This plate carries a 1.5 kg servomotor on a robot's elbow casing, against 3.2 N m of reaction, and closes the gear space beneath. With the motor's axis as origin on the casing's pad, there are M4 threads at (−39, −25), (−38, 20), (45, −25) and (27, 54), 4 mm dowels, 8 mm high, at (−39, 2) and (36, 2), an 18 mm cable hole at (45, 24), and, centred at (0, 30), a 38 mm gear with teeth 4 to 13.5 mm up, its 7.6 mm screw head reaching 15.7 mm, and a 52 × 37 mm keeper with screw heads to 5.4 mm. The motor has a 60 mm square flange, a 50 × 3 mm pilot, four M5 screws on 70 mm and a 26 mm pinion with teeth 5 to 16.5 mm from its face, which must mesh over 9 mm, and beyond them a 20 mm hub and end screw that reach 29.7 mm from that face, into a bore in the casing; a cover takes one M4 screw at x 58, y −11, 16 mm up, which slopes 2.9° down into the plate, and we build 1,000 a year.

Meshing sets the thickness: at 21 mm the pinion's teeth lie 4.5 to 16 mm above the pad and overlap the gear by 9 mm. The load is small, so 6061-T6 plate, milled from both sides, does the work without a casting.

From below I cut stepped pockets for the keeper, the gear (41 mm bore) and its screw head. From above come the motor's seat with a step for an O-ring, and a 28 mm bore through which the pinion enters. Flange sealant closes the joint on the pad. The pockets leave only 1.2 mm at one small spot, between the motor's seat and the screw head's pocket. The motor's threads stop at 9.2 mm so that their drills do not break into the keeper's pocket.

The dowels hold the 30 mm gear centres. One sits in a reamed hole and the other in a slot, so their spacing need not match exactly. The cover's thread goes into the plate's edge.

CAD program (CadQuery, mm):

```python
"""J4 motor plate. The z axis is the motor's, and the casing's pad, on which the plate lies, is at z = 104."""

import math
import cadquery as cq

PITCH = {4: 0.7, 5: 0.8}
CLEARANCE = {4: 4.5}
SHELL = 3  # wall of the moulded covers
CENTRE = [(0, 0)]


def turned(profile):
    """A profile of (radius, height) revolved about the z axis."""
    return cq.Workplane("XZ").polyline(profile).close().revolve(360, (0, 0), (0, 1)).val()


def stepped_hole(d, depth, pilot_d, pilot_depth):
    """A hole opened out from a drilled one, which ends in a point of 140 degrees."""
    r, pilot = d / 2, pilot_d / 2
    point = pilot * math.tan(math.radians(20))
    return turned([(0, 0), (r, 0), (r, -depth), (pilot, -depth), (pilot, -pilot_depth), (0, -pilot_depth - point)])


def tapped(size, depth, spare=3):
    """Threads of that depth, drilled so many pitches deeper."""
    return stepped_hole(size, depth, round(size - PITCH[size] + 0.01, 1), depth + spare * PITCH[size])


def reamed(d, depth):
    return stepped_hole(d, depth, d - 0.2, depth + 1)


def oblong(x, y, length, width, r, depth):
    """A pocket with rounded corners, cut upwards from the pad."""
    return cq.Workplane("XY", origin=(x, y, J4_PAD)).rect(length, width).extrude(depth).edges("|Z").fillet(r)


def tip_d(module, teeth):
    return module * (teeth + 2)


MOTOR_PILOT, MOTOR_CIRCLE, MOTOR_SCREW = 50, 70, 5

THIN_CORD = 1.5
J4_OFFSET = 30
J4_PAD = 104
J4_PLATE_T = 21
J4_WHEEL_MODULE, J4_WHEEL_TEETH, J4_WHEEL_Z1 = 1, 36, 117.5
J4_PINION_AT, J4_CABLE_AT, J4_CABLE_HOLE = (0, J4_OFFSET), (45, 24), 18
J4_PLATE_SPOTS, J4_DOWELS = [(-39, -25), (-38, 20), (45, -25), (27, 54)], [(-39, 2), (36, 2)]
J4_PLATE_R = 8
J4_PLATE = [(-39.5, -29), (48, -29), (49.5, -12), (49.5, 29), (27, 54), (-19, 48), (-39.5, 19)]
J4_COVER_SCREW = cq.Plane(origin=(60.8, -11, 120), xDir=(0, 1, 0), normal=(1, 0, 0.05))
J4_PLATE_TOP = cq.Plane(origin=(0, 0, J4_PAD + J4_PLATE_T), xDir=(1, 0, 0), normal=(0, 0, 1))

plate = (
    cq.Workplane("XY", origin=(0, 0, J4_PAD))
    .polyline(J4_PLATE).close()
    .offset2D(J4_PLATE_R)
    .extrude(J4_PLATE_T)
)

# A seat for the motor's spigot, with a step at its mouth that squeezes an O-ring by a fifth
seat_r, seat_depth, lead = MOTOR_PILOT / 2, 3.3, 0.3
ring_r, ring_depth = seat_r + 1.4 * THIN_CORD, 0.8 * THIN_CORD
seat = turned([
    (0, 0), (ring_r, 0), (ring_r, -ring_depth),
    (seat_r + lead, -ring_depth), (seat_r, -ring_depth - lead), (seat_r, -seat_depth),
    (14, -seat_depth), (14, -J4_PLATE_T - 0.5), (0, -J4_PLATE_T - 0.5),
])
plate = plate.cut(cq.Workplane(J4_PLATE_TOP).pushPoints(CENTRE).eachpoint(lambda at: seat.moved(at), True))

motor_thread = tapped(MOTOR_SCREW, 9.2)
plate = plate.cut(
    cq.Workplane(J4_PLATE_TOP)
    .polarArray(MOTOR_CIRCLE / 2, 45, 360, 4)
    .eachpoint(lambda at: motor_thread.moved(at), True)
)

# Screws and cable
through = cq.Workplane("XY", origin=(0, 0, J4_PAD - 0.5))
plate = plate.cut(through.pushPoints(J4_PLATE_SPOTS).circle(CLEARANCE[4] / 2).extrude(J4_PLATE_T + 1))
plate = plate.cut(through.pushPoints([J4_CABLE_AT]).circle(J4_CABLE_HOLE / 2).extrude(J4_PLATE_T + 1))

# Room for the keeper, the wheel and the end of its shaft
under = cq.Workplane("XY", origin=(*J4_PINION_AT, J4_PAD))
plate = (
    plate
    .cut(oblong(*J4_PINION_AT, 53, 38, 6.5, 6.5))
    .cut(under.circle((tip_d(J4_WHEEL_MODULE, J4_WHEEL_TEETH) + 3) / 2).extrude(J4_WHEEL_Z1 + 1 - J4_PAD))
    .cut(under.circle(10 / 2).extrude(J4_WHEEL_Z1 + 3 - J4_PAD))
)

# a hole for one dowel and a slot for the other
dowel_hole = reamed(4, 8.5)
dowel_plane = cq.Plane(origin=(*J4_DOWELS[0], J4_PAD), xDir=(1, 0, 0), normal=(0, 0, -1))
plate = (
    plate
    .cut(cq.Workplane(dowel_plane).pushPoints(CENTRE).eachpoint(lambda at: dowel_hole.moved(at), True))
    .cut(oblong(*J4_DOWELS[1], 7, 4, 1.7, 8.5))
)

# The cover's screw, square to the cover's sloping back
cover_thread = tapped(4, 10)
plate = plate.cut(
    cq.Workplane(J4_COVER_SCREW)
    .workplane(offset=-SHELL)
    .pushPoints(CENTRE)
    .eachpoint(lambda at: cover_thread.moved(at), True)
)

result = plate
```
